- Closes the front of a stacked rotary switch, and lets the box's cover come off in OFF only.
- Datum: front face of the last housing, 62 mm square, on the shaft's axis.
- Housing: spigots 6.8 across and 1 high at y = ±21.5, with an M4 tie screw through each; washers 9 across.
- Driver, fixed to the cover: a 13 mm round nose with two lugs reaching 9.7 mm radius, from 1.5 to 4.5 mm ahead of the datum. In OFF a lug 4 wide points up and one 9 wide points down. ON is a quarter turn clockwise.
- The cover may sit 1.6 mm nearer or further, and its screws leave it some play sideways.
- The driver's flange, 23 across, is 10.4 mm ahead of the datum, less that 1.6.
- Pull on the cover in ON: 150 N.
- 10,000 a year, near live parts.

The lugs need a space to turn in and a shoulder to catch behind. The cap is therefore a 2.5 mm plate with a hollow turret, moulded in flame-retardant PA6-GF30. The core rises into the turret and meets the other half at the keyhole, so no side core is needed.

The turret's ceiling is 6.1 mm up, 1.6 mm above the lugs, which takes the cover's error. With a 2.5 mm top it ends at 8.6 mm, just under the flange at its nearest.

The keyhole is 13.8 mm round, with slots 5.2 and 10.2 mm wide. Unlike slots admit the cover one way up, and their flared mouths guide it in.

In ON the lugs overlap the shoulder by 2.8 mm. With 75 N on the narrow lug, 2 mm from the turret's wall, the stress is 75 x 2 / (4 x 2.5² / 6) = 36 MPa.

Shallow sockets underneath fit the housing's spigots.

The part in FreeCAD (millimetres):

```python
"""Switch cap."""

import math

import FreeCAD as App
import Part
from FreeCAD import Vector

DRAFT = 0.6
FRONT = 100
BRACKET_TOP = 23
DRIVER_D = 13
DRIVER_NOSE = -16.5
LUG_H = 3
LUGS = [(90, 4), (270, 9)]
SWITCH_W = 62
SWITCH_CORNER = 3
BASE_H = 10
LAYER = 18
DETENT_H = 13
END_WALL = 2.5
TIE_PITCH = 43
TIE_HOLE = 4.3
SPIGOT_D = 6.8
SPIGOT_H = 1
LAYER_Z = [BRACKET_TOP + BASE_H + n * LAYER for n in range(2)]
DETENT_Z = LAYER_Z[-1] + LAYER
CAP_Z = DETENT_Z + DETENT_H
FLOAT = 1.6  # the welded box may set the cover so much nearer to the switch, or further off
TURRET_R, TURRET_CEILING, KEYHOLE_PLAY = 10.3, FRONT + DRIVER_NOSE + LUG_H + FLOAT - CAP_Z, 0.6


def lugs(section, radius):
    """Both lugs of the driver, or their slots; section lists the heights, and what each side gains there."""
    pair = []
    for angle, width in LUGS:
        points = [Vector(0, side * (width / 2 + gain), z) for side in (1, -1) for z, gain in section[::side]]
        profile = Part.Face(Part.makePolygon(points + points[:1]))
        lug = profile.extrude(Vector(2 * radius, 0, 0))
        pair.append(lug.rotated(Vector(0, 0, 0), Vector(0, 0, 1), angle))
    return pair[0].fuse(pair[1]).common(Part.makeCylinder(radius, FRONT, Vector(0, 0, -FRONT / 2)))


def rounded_square(width, corner, z):
    """Wire of a square with round corners, centred on the Z axis."""
    c = width / 2 - corner
    arcs = [
        Part.makeCircle(corner, Vector(x, y, z), Vector(0, 0, 1), start, start + 90)
        for x, y, start in [(c, c, 0), (-c, c, 90), (-c, -c, 180), (c, -c, 270)]
    ]
    edges = []
    for n, arc in enumerate(arcs):
        edges += [Part.makeLine(arcs[n - 1].Vertexes[-1].Point, arc.Vertexes[0].Point), arc]
    return Part.Wire(edges)


inset = END_WALL * math.tan(math.radians(DRAFT))
cap = Part.makeLoft([
    rounded_square(SWITCH_W, SWITCH_CORNER, 0),
    rounded_square(SWITCH_W - 2 * inset, SWITCH_CORNER - inset, END_WALL),
], True, True)
cap = cap.fuse(Part.makeCone(TURRET_R + 2.4, TURRET_R + 2.2, TURRET_CEILING + END_WALL)).removeSplitter()
cap = cap.cut(Part.makeCone(TURRET_R + 0.1, TURRET_R, TURRET_CEILING))

# the driver's lugs pass in OFF only
cap = cap.cut(Part.makeCylinder(DRIVER_D / 2 + 0.4, TURRET_CEILING + 2 * END_WALL))
slots = lugs([(0, KEYHOLE_PLAY), (1, KEYHOLE_PLAY), (END_WALL, KEYHOLE_PLAY + 1)], TURRET_R - 0.1)
cap = cap.cut(slots.translated(Vector(0, 0, TURRET_CEILING)))

for y in (-TIE_PITCH / 2, TIE_PITCH / 2):
    cap = cap.cut(Part.makeCylinder(SPIGOT_D / 2 + 0.1, SPIGOT_H, Vector(0, y, 0)))
    cap = cap.cut(Part.makeCylinder(TIE_HOLE / 2, 2 * END_WALL, Vector(0, y, 0)))

result = cap.removeSplitter()
Part.show(result)
```
